- Keeps a floating steel table top flat under an instrument of up to 55 kg.
- The top is 3.4 mm sheet, 430 wide and 530 deep, resting on pistons 272 apart across its width. Alone it would sag about 0.6 mm there.
- Two are fitted underneath, across the width, centred 90 mm in front of and behind the middle. The face above must show no fasteners.
- Room, with the top at its lowest and swayed 2.5: 20.9 below the top's underside; ends within 201 of the centre line; front and rear edges within 43 of the stiffener's own centre.
- Under 1 kg each; indoor air; 400 a year.

Depth gives stiffness cheaply in mass, and about 20 mm is free. A hat section folded from 2.28 mm steel uses it: 18 mm deep, 38 mm across the crown and 76 mm over the flanges. Each has a second moment of about 11,000 mm⁴, against some 1,800 for the whole width of the bare top. The pair alone would hold the sag to about 0.05 mm, and each weighs 0.7 kg.

Each flange has about 16 mm of flat, enough for spot-welding electrodes, so nothing shows on the face. At 396 mm long, the hat reaches past both pistons and ends 3 mm inside the room.

The open profile needs four bends and no tooling of its own, which suits 400 a year. It is powder coated together with the top.

The part in CadQuery (millimetres):

```python
"""Stiffener."""

import cadquery as cq

SHEET, SHEET_R = 2.28, 2.5
HAT_L = 396
HAT_W = 76
HAT_CROWN = 38
HAT_H = 18

outer = HAT_CROWN / 2
inner = outer - SHEET
rise = HAT_H - SHEET

# Section of a folded hat that stands on its crown
hat = (
    cq.Workplane("YZ")
    .polyline([
        (-HAT_W / 2, HAT_H), (-inner, HAT_H), (-inner, SHEET),
        (inner, SHEET), (inner, HAT_H), (HAT_W / 2, HAT_H),
        (HAT_W / 2, rise), (outer, rise), (outer, 0),
        (-outer, 0), (-outer, rise), (-HAT_W / 2, rise),
    ])
    .close()
    .extrude(HAT_L / 2, both=True)
)

# Inside of the bends
hat = (
    hat.edges("|X")
    .filter(lambda e: abs(e.Center().y) < HAT_W / 2 - 1 and SHEET / 2 < e.Center().z < HAT_H - SHEET / 2)
    .fillet(SHEET_R)
)

# Outside of the bends
hat = (
    hat.edges("|X")
    .filter(lambda e: abs(e.Center().y) < HAT_W / 2 - 1 and not 0.01 < e.Center().z < HAT_H - 0.01)
    .fillet(SHEET_R + SHEET)
)

result = hat
```
